- Job: widens the stream of fog between a robot's chimney and its outlet cap, so that heavy drops slow down and fall back.
- Datum: the floor of the collar that carries it, on the common axis; heights upward in mm.
- Collar: a socket 9 deep, 95.4 across at its floor and 96.2 at its mouth. Its floor has a 64 opening, through which the fog comes up.
- Cap: its rim is 198 across inside, and laps 6 down over the funnel's upper edge. Its middle, about 100 up, is closed for 72 across; the fog leaves through slots round that.
- The upper edge may stand at most 120 high.
- Flow: up to 38 m³ of air an hour, wet with dilute hydrogen peroxide. What condenses must run back down by itself.
- People will grip it to lift the lid below.
- 300 a year.

The funnel gives the air width to slow down in. At 38 m³/h the 64 mm opening passes 3.3 m/s; at the top, 193 mm inside, the mean is under 0.4. But the stream doesn't follow so wide a flare: its core comes up the middle at nearly 3.3 m/s, so the funnel alone doesn't slow the heavy drops there. The cap's closed middle must stop them. At that speed a drop of 0.1 mm flies on for some 60 mm, too far to turn aside with the air, so it strikes the cap and can drip back. A run at full fan has to show that none creeps out through the slots.

It is thermoformed from PETG, which draws deep and tolerates dilute peroxide. The wall is 2.3 mm when formed. The tool is hollow, so the outside is true, where the funnel fits socket and cap; a plug helps the sheet down the narrow neck.

The neck is 95.6 mm across at its foot, where the socket is 95.8, and opens by 2.5°, both to fit the socket and to leave the tool. A 45 mm radius leads into the flare, which keeps the sheet from thinning at a sharp bend and gives a hand a smooth grip. The flare rises at 39°, steep enough for drops to run back. A short upright edge, 197.6 across, ends at 79 mm and takes the cap. The floor is routed open to 64, which leaves a ring some 14 wide to bond on. The ring falls 15° to the opening, some 3.5 mm in all inside, so that what runs down the flare runs on and out. On a level ring it would stand up to some 3 mm deep, 10 ml in all, before it spilt over the edge. The collar's floor is level, so the ring stands on it at the opening and rises from there to the neck's foot, 4.2 mm up. That leaves 4.8 mm of the neck in the socket, and a wedge-shaped gap under the ring. Some 9 ml of a gap-filling two-part polyurethane adhesive, laid in the socket before the funnel is pressed down, fills the gap and bonds the ring over its whole width.

The model, in CadQuery:

```python
"""Funnel. The floor of the collar that carries it lies at z = 787."""

import math
import cadquery as cq

TANK_COVER_TOP = 784
CAP_Z = 860
COLLAR_WAY_R = 32
RING_FALL = 15  # degrees, from the neck's foot to the opening, so that no condensate stands on the ring
NECK_R = 47.78  # the neck's foot
RING_Z = TANK_COVER_TOP + 3  # the ring stands on the collar at the opening
NECK_Z = RING_Z + (NECK_R - COLLAR_WAY_R) * math.tan(math.radians(RING_FALL))
FUNNEL, OUTLET_T = ((COLLAR_WAY_R, RING_Z), (NECK_R, NECK_Z, 3), (49, 819, 45), (98.65, CAP_Z - 1, 3), (98.8, CAP_Z + 6)), 2.3


def outline(corners):
    """A closed sketch through corners (u, v), or (u, v, radius) where it is rounded."""
    points = [c[:2] for c in corners]
    sketch = cq.Sketch().polygon(points + points[:1])
    for u, v, *radius in corners:
        if radius:
            sketch = sketch.reset().vertices(cq.selectors.NearestToPointSelector((u, v, 0))).fillet(radius[0])
    return sketch.reset()


def turned(corners):
    return cq.Workplane("XZ").placeSketch(outline(corners)).revolve(360, (0, 0, 0), (0, 1, 0))


def inset(profile, wall):
    """The profile one wall further in, from the same opening to the same rim."""
    points = [cq.Vector(*c[:2]) for c in profile]
    runs = [(b - a).normalized() for a, b in zip(points, points[1:])]
    normals = [cq.Vector(-r.y, r.x) for r in runs]
    rows = [(points[0].x, points[0].y + wall / runs[0].x)]
    for corner, point, a, b in zip(profile[1:], points[1:], normals, normals[1:]):
        p = point + (a + b) * (wall / (1 + a.dot(b)))
        radii = [radius - math.copysign(wall, a.cross(b).z) for radius in corner[2:]]
        rows.append((p.x, p.y, *radii))
    return rows + [(points[-1].x - wall / runs[-1].y, points[-1].y)]


def dish(profile, wall):
    return turned(list(profile) + inset(profile, wall)[::-1])


result = dish(FUNNEL, OUTLET_T)
```
